The toy rat's lower jaw is opened by a finger and must stay at any angle up to about 20°. Measure x back from the nose and z up from the floor.

It hangs on a 2 mm steel pin across the rat at x 35.2, z 17.4. The chassis cheeks that hold the pin stand 7 mm apart there. A 2 x 1 mm O-ring sits on the pin at each side, and wants squeezing by a fifth to give the friction. Above the jaw is the palate, flat at z 14.5 from x 14 to 45.5, and open between the cheeks from x 31.6 to 39.6. It should serve as the stop at both ends. The castor's housing begins just behind x 46, and the chin must not touch the floor when the mouth is wide open.

Expect rough fingers and a 0.85 m drop. The open mouth is a selling point, so it should look the part. Yearly need: 100,000.

Two O-rings squeezed to 0.8 mm each leave 7 − 1.6 = 5.4 mm for the jaw between them. So a tongue 5.4 mm wide rises from the jaw's floor to the pin, with a free 2.2 mm bore.

The jaw itself is a shallow tray from x 14.3 to 43.5, moulded in ABS with a 1.4 mm floor and drawn along its open side. Only the pin's bore needs a side core.

Ten blunt teeth stand on the lip. The tallest reach z 14.45, so they meet the palate and stop the jaw when it shuts. The heel, 8.3 mm behind the pin, swings up as the chin drops and meets the palate at 20°. No separate stop is needed.

The chin's underside is rounded and lies at z 6.5 when shut. At 20° it comes down to 0.8 mm above the floor: clear on a flat floor, but it will catch on a door strip.

CAD program (CadQuery, mm):

```python
"""Jaw."""

import cadquery as cq

INNER_WALL = 1.4  # the tray's floor
BORE_DRAFT = 0.6
JAW_PIVOT = (35.2, 17.4)
JAW_PLAN = [(43.5, 17), (35, 15.5), (27, 13), (20.5, 10.3), (16, 6), (14.3, 0)]  # x, half width
JAW_Z, JAW_TOP = 6.5, 11.3
JAW_TONGUE = (4.4, 5.4)  # along, across
TEETH = [(16.8, 1.6, 2.4), (21.5, 9.2, 1.6), (25.5, 11, 2), (29.5, 12.4, 3.15), (34, 13.9, 1.8)]  # x, y, height; the front pair is set 1.3 further forward
JAW_BORE = 2.2


def jaw_ring(z, inside):
    points = [cq.Vector(x, y, 0) for x, y in [*JAW_PLAN, *((x, -y) for x, y in JAW_PLAN[-2::-1])]]
    line = cq.Edge.makeSpline(points)
    spots = []
    for k in range(15):
        spot, along = line.positionAt(k / 14), line.tangentAt(k / 14)
        spots.append(cq.Vector(spot.x - along.y * inside, spot.y + along.x * inside, z))
    for k in (0, -1):
        spots[k] = cq.Vector(JAW_PLAN[0][0] - min(inside, 0.4 * inside + 0.8), spots[k].y, z)
    return cq.Wire.assembleEdges(
        [cq.Edge.makeSpline(spots, parameters=[float(k) for k in range(15)]), cq.Edge.makeLine(spots[-1], spots[0])]
    )


def loft(rings):
    return cq.Workplane(obj=cq.Solid.makeLoft([jaw_ring(JAW_Z + up, inside) for up, inside in rings]))


x, z = JAW_PIVOT
jaw = loft([(0, 2.4), (0.7, 1.3), (2.2, 0.45), (JAW_TOP - JAW_Z, 0)])
jaw = jaw.cut(loft([(INNER_WALL, 3.6), (2.4, 2.8), (JAW_TOP - JAW_Z + 1, 2.3)]))

for at_x, at_y, height in TEETH:
    for y in (at_y, -at_y):
        tooth = (
            cq.Workplane("XZ", origin=(at_x - (at_y < 3) * 1.3, y, 0))
            .polyline([(0, JAW_TOP - 0.5), (0.9, JAW_TOP - 0.5), (0.8, JAW_TOP + height - 0.8), (0.45, JAW_TOP + height), (0, JAW_TOP + height)])
            .close()
            .revolve(360, (0, 0), (0, 1))
        )
        jaw = jaw.union(tooth)

tongue = (
    cq.Workplane("XZ")
    .moveTo(x - JAW_TONGUE[0] / 2 - 0.15, JAW_Z + 1)
    .lineTo(x + JAW_TONGUE[0] / 2 + 0.15, JAW_Z + 1)
    .lineTo(x + JAW_TONGUE[0] / 2, z)
    .threePointArc((x, z + JAW_TONGUE[0] / 2), (x - JAW_TONGUE[0] / 2, z))
    .close()
    .moveTo(x, z)
    .circle(JAW_BORE / 2)
    .extrude(JAW_TONGUE[1], both=True)
)
drafted = (
    cq.Workplane("XY", origin=(x, 0, JAW_Z))
    .rect(10, JAW_TONGUE[1] + 0.2)
    .extrude(z + 4 - JAW_Z, taper=BORE_DRAFT)
)
jaw = jaw.union(tongue.intersect(drafted))

result = jaw
```
